A robotic lawn mower is carried by a loop behind its chassis, split level into two halves. This is the lower half. x runs forward from the axle, z up from the joint.

- Joint with the upper half: a band 42 mm wide along an arc of radius 280 (rearmost middle at x -213), bends of radius 70 and legs at y ±174. Four 4.2 mm screws go up into bosses 8.4 across that reach z -1.5, at (-204, ±70) and (-137, ±174).
- Chassis wall: outer face an arc of radius 660 about (519, 0), so at x -118 beside the legs' middles, with windows 16.4 wide from z -6.2 to 7 at y ±172. Behind them, bosses at x -105 with tops at z -6 take a 4.2 mm screw from above.
- A steel touch strip lies on the joint, held by 2.9 mm screws at (-193, ±105).
- 340 N rearward and 130 N upward at the bow; rain.
- 10,000 a year.

The load leaves through the two chassis screws, so the half ends in two tongues, 15.8 mm wide and 6 thick, that pass through the windows and lie on the bosses. At 340 N each carries 170 N. Round its screw about 53 mm² is left, so it sees 3 MPa. The snatch upward also bends the tongues, which is to be tested. Two ribs inside the leg, to the rear of each tongue and in line with it, lead the force on.

The rest is a channel 16 mm deep with 3.5 mm walls, its lower corners well rounded for the hand. Open at the joint, it is moulded in PP-GF30 with a plain up-and-down mould. PP-GF30 is stiff and doesn't soak up rain.

Four bosses rise to meet those of the upper half. They are hollow from below, so the screw heads sit deep inside and can't scratch a hand. Two slimmer posts carry the touch strip's screws. A 4 mm hole in the floor of each leg lets water out.

CAD program (CadQuery, mm):

```python
"""Lower handle."""

import math
import cadquery as cq

DRAFT = 0.6
SIDES = (1, -1)  # left, right
TUB_HALF, TUB_REAR, REAR_R, TUB_CORNER_R = 197, -141, 660, 8
PILOT = {2.2: 1.7, 2.9: 2.3, 4.2: 3.3}  # holes for thread-forming screws
HANDLE_W = 42
HANDLE_H = 32
HANDLE_WALL = 3.5
HANDLE_X, HANDLE_R, HANDLE_BEND, HANDLE_LEG = -213, 280, 70, 174
HANDLE_SCREWS = [(-204, 70), (-204, -70), (-137, 174), (-137, -174)]
HANDLE_DRAIN, HANDLE_DRAIN_D = (-124, 181.5), 4
TONGUE_AT, TONGUE_W, TONGUE_T = (-105, 172), 16, 6
STRIP_SCREW_Y = 105


def lean(height, angle=DRAFT):
    return abs(height) * math.tan(math.radians(angle))


def cones(points, root, end, r_root, r_end):
    cone = cq.Solid.makeCone(r_root, r_end, abs(end - root), cq.Vector(0, 0, root), cq.Vector(0, 0, end - root))
    return cq.Workplane("XY").pushPoints(points).eachpoint(lambda loc: cone.moved(loc))


def posts(points, root, end, d):
    """Bosses or core pins: d across at the end, wider at the root."""
    return cones(points, root, end, d / 2 + lean(end - root), d / 2)


def pilots(points, mouth, end, screw):
    """The cored holes for thread-forming screws."""
    r = PILOT[screw] / 2 + 0.05
    return cones(points, mouth, end, r, r - lean(end - mouth, 0.5))


def rods(points, z, length, d):
    return cq.Workplane("XY", origin=(0, 0, z)).pushPoints(points).circle(d / 2).extrude(length)


def oblong(length, width, r=0.0):
    sketch = cq.Sketch().rect(length, width)
    return sketch.vertices().fillet(r).reset() if r else sketch


def pad(x, y, root, end, length, width, r=0.0):
    """A block or a pocket: length by width at its end, wider at its root."""
    more = lean(end - root)
    wide = oblong(length + 2 * more, width + 2 * more, r and r + more)
    narrow = oblong(length, width, r).moved(cq.Location(cq.Vector(0, 0, end - root)))
    return cq.Workplane("XY", origin=(x, y, root)).placeSketch(wide, narrow).loft(ruled=True)


def tub_outline(grow, z):
    """The rear of the tub: straight sides, rounded corners and a rear arc."""
    centre, half = TUB_REAR + REAR_R, TUB_HALF + grow
    turn = math.asin((TUB_HALF - TUB_CORNER_R) / (REAR_R - TUB_CORNER_R))
    corner = centre - (REAR_R - TUB_CORNER_R) * math.cos(turn)
    joint = (centre - (REAR_R + grow) * math.cos(turn), (REAR_R + grow) * math.sin(turn))
    return (
        cq.Workplane("XY", origin=(0, 0, z))
        .moveTo(0, -half)
        .lineTo(corner, -half)
        .tangentArcPoint((joint[0], -joint[1]), relative=False)
        .threePointArc((TUB_REAR - grow, 0), joint)
        .tangentArcPoint((corner, half), relative=False)
        .lineTo(0, half)
        .close()
        .val()
    )


def tub_room(grow):
    """What the tub takes off the legs of the handle."""
    return cq.Workplane(obj=cq.Solid.makeLoft([tub_outline(grow - lean(1), 1), tub_outline(grow + lean(20), -20)], True))


def grip(under=0.0):
    """The lower half of the loop below z = 0, or the room inside it."""
    # One big arc across the back, a bend at each side, and legs that run into the tub.
    centre = HANDLE_X + HANDLE_R
    turn = math.asin((HANDLE_LEG - HANDLE_BEND) / (HANDLE_R - HANDLE_BEND))
    joint = (centre - HANDLE_R * math.cos(turn), HANDLE_R * math.sin(turn))
    knee = centre - (HANDLE_R - HANDLE_BEND) * math.cos(turn)
    path = (
        cq.Workplane("XY")
        .moveTo(knee + 25, -HANDLE_LEG)
        .lineTo(knee, -HANDLE_LEG)
        .tangentArcPoint((joint[0], -joint[1]), relative=False)
        .threePointArc((HANDLE_X, 0), joint)
        .tangentArcPoint((knee, HANDLE_LEG), relative=False)
        .lineTo(knee + 25, HANDLE_LEG)
        .wire()
    )

    half, high = HANDLE_W / 2 - under, HANDLE_H / 2 - under
    foot = half - lean(high, 3)
    section = (
        cq.Sketch()
        .polygon([(-foot, -high), (foot, -high), (half, 0), (-half, 0), (-foot, -high)])
        .vertices("<Y")
        .fillet(13.5 - under)
        .reset()
    )
    return (
        cq.Workplane("YZ", origin=(knee + 25, -HANDLE_LEG, 0))
        .placeSketch(section)
        .sweep(path, transition="transformed")
    )


def strip_screws():
    y = STRIP_SCREW_Y
    return [(HANDLE_X + HANDLE_R - math.sqrt(HANDLE_R**2 - y * y), s * y) for s in SIDES]


low, x = -HANDLE_H / 2, TONGUE_AT[0]

handle = grip().cut(tub_room(0.2))
handle = handle.cut(grip(HANDLE_WALL).cut(tub_room(HANDLE_WALL + 0.2)))
handle = handle.union(posts(HANDLE_SCREWS, low + 1.5, -1.5, 12.6))

for s in SIDES:
    y = s * TONGUE_AT[1]
    tongue = pad(x - 7.5, y, 0, -TONGUE_T, 24, TONGUE_W - 0.2, 3)
    handle = handle.union(tongue.intersect(tub_room(HANDLE_WALL / 2)))
    for d in SIDES:
        rib = pad(x - 19.75, y + d * 5, low + 1.5, 0, 15.5, 2.4)
        handle = handle.union(rib.cut(tub_room(HANDLE_WALL / 3)))
    handle = handle.cut(pad(x - 3.2, y, 1, -3, 17, 9.4, 1))
    handle = handle.cut(rods([(x, y)], -TONGUE_T, 4, 4.6))

drains = [(HANDLE_DRAIN[0], s * HANDLE_DRAIN[1]) for s in SIDES]
handle = (
    handle.cut(posts(HANDLE_SCREWS, low - 1, -4.5, 8.4))
    .cut(rods(HANDLE_SCREWS, -5, 4, 4.6))
    .cut(rods(drains, low, HANDLE_WALL + 2, HANDLE_DRAIN_D))
    .union(posts(strip_screws(), low + 1.5, 0, 6.4))
    .cut(pilots(strip_screws(), 0, -13, 2.9))
)

result = handle
```
